On a robot's turning casting, an upright steel pipe gathers the cables where they leave the base. This part fixes the pipe to the casting. The datum is the pipe's axis.

- Pipe: 60 mm outside, 57 mm bore, joined to the part for good.
- Casting: two M5 threads at y ±47 mm, in a milled track 68 mm wide along y. One end of the track is a half circle about y −22 mm; the other end lies far off.
- A 1 mm rubber gasket goes between; the joint holds air at about 10 mbar.
- A fixed tube of 55 mm passes up through the part, which turns round it. They must not touch.
- A fitter may tug the pipe sideways with 300 N, 110 mm above the casting.
- 300 a year.

The pipe is steel and stays on, so I weld it to a steel plate; laser cutting gives the whole shape, holes included.

The outline is a slot, 108 × 66 mm. It follows the track's round end and stays 1 mm clear of its sides, and it leaves the gasket 3 mm of face round the casting's 60 mm bore at the narrowest. The 57 mm bore continues the pipe's and leaves 1 mm a side round the fixed 55 mm tube.

Two 5.5 mm holes take the screws. Their 8.5 mm heads stand almost 13 mm from the pipe, which leaves room for the weld and a key. The tug is 33 N m; across the narrow way the plate tips about its edge, 33 mm out, and each screw takes about 500 N. The plate is 4 mm thick.

The part in build123d (millimetres):

```python
"""Stack foot."""

import math
from collections import namedtuple
from build123d import *

Holes = namedtuple("Holes", "on at d z0 z1")  # plane, places, diameter or thread, mouth and end along the plane's normal


def grid_of(xs, ys):
    return tuple((x, y) for x in xs for y in ys)


def clear_of(holes, z0, z1, on=None):
    """The clearance holes that go with a set of threads."""
    return Holes(on or holes.on, holes.at, CLEARANCE[holes.d], z0, z1)


CLEARANCE = {3: 3.4, 4: 4.5, 5: 5.5, 6: 6.6, 8: 9, 10: 11, 16: 18}
AXIS = ((0, 0),)
FLAT = Plane.XY
SWIVEL_TOP = 290
STACK_BORE = 57
STACK_FOOT = (108, 66)
STACK_FOOT_T = 4
STACK_TAPS = Holes(FLAT, grid_of((0,), (-47, 47)), 5, SWIVEL_TOP, SWIVEL_TOP - 9.5)


def boss(d, z0, z1, on=FLAT, at=AXIS, taper=0, mode=Mode.ADD):
    with BuildSketch(on.offset(z0)) as rounds:
        with Locations(*at):
            Circle(d / 2)
    extrude(rounds.sketch, abs(z1 - z0), on.z_dir * math.copysign(1, z1 - z0), taper=taper, mode=mode)


def drilled(*sets):
    for h in sets:
        boss(h.d, h.z0, h.z1, h.on, h.at, mode=Mode.SUBTRACT)


with BuildPart() as foot:
    with BuildSketch():
        SlotOverall(*STACK_FOOT, rotation=90)
        Circle(STACK_BORE / 2, mode=Mode.SUBTRACT)
    extrude(amount=STACK_FOOT_T)
    drilled(clear_of(STACK_TAPS, STACK_FOOT_T, 0))

result = foot.part
```
